Guide rails on our crane's masts must be straight, but the masts are rolled tube and bow a little. I want packing between rail and mast at each screw. The rail is 60 mm wide and lies over a welded strip 50 mm wide. M10 screws hold it on the centre line. The gap is 2 mm nominally, and fitters build it up between 0 and 4 mm. They must be able to add or remove packing with the screw slackened but still in place, from the side. The nearest dowel is 16 mm in diameter, 55 mm along the rail from a screw; the rail's end is 45 mm away on the other side. A screw clamps with about 20 kN. With 32 screws per crane, that is 3,200 a year.

The packing has to go in past a screw that stays put, so it gets an open slot instead of a hole. The slot is 11 mm wide and runs from one long edge to the centre.

The piece is 50 mm across, the width of the strip, so it is easy to line up by eye. Along the rail it is 80 mm: that ends 7 mm before the dowel's hole and 5 mm before the rail's end. About 3,650 mm² remains under the screw, and 20 kN presses it with only 5.5 MPa.

At 2 mm it fills the nominal gap in one piece. I cut it by laser from galvanised sheet, which is flat, even in thickness and already protected. Paint would creep under the screw and loosen it. Corners have a 5 mm radius for the fitter's fingers.

Pieces of 2 mm alone can't follow the bow: they build up only 0, 2 or 4 mm, which leaves the rail up to 1 mm out at a screw. So I cut the same outline from 1 mm and 0.5 mm sheet too; in steps of 0.5 mm, the packing then comes within 0.25 mm of each gap, with three pieces at most. The model below draws all three thicknesses; its result is the 2 mm piece, for the nominal gap.

The part in CadQuery (millimetres):

```python
"""Guide bar shim. Takes up the tube's bow at each screw."""

import cadquery as cq

CLEAR = {3: 3.4, 4: 4.5, 5: 5.5, 6: 6.6, 8: 9, 10: 11, 12: 14, 16: 18, 20: 22}  # ISO 273 medium; M12 and M16 are rounded up from 13.5 and 17.5
SHIM_T = 2
SHIM_TS = (SHIM_T, 1, 0.5)  # together they build up 0 to 4 in steps of 0.5
SEAT_W = 50

length = 80
inner = SEAT_W / 2
size = 10
places = [0]


def make_guide_bar_shim(thickness):
    slots = (
        cq.Workplane("XY")
        .pushPoints([(u, -inner) for u in places])
        .slot2D(2 * inner + CLEAR[size], CLEAR[size], 90)
        .extrude(thickness)
    )
    return (
        cq.Workplane("XY")
        .rect(length, SEAT_W)
        .extrude(thickness)
        .edges("|Z")
        .fillet(5)
        .cut(slots)
    )


shims = {thickness: make_guide_bar_shim(thickness) for thickness in SHIM_TS}

result = shims[SHIM_T]  # the piece for the nominal gap
```
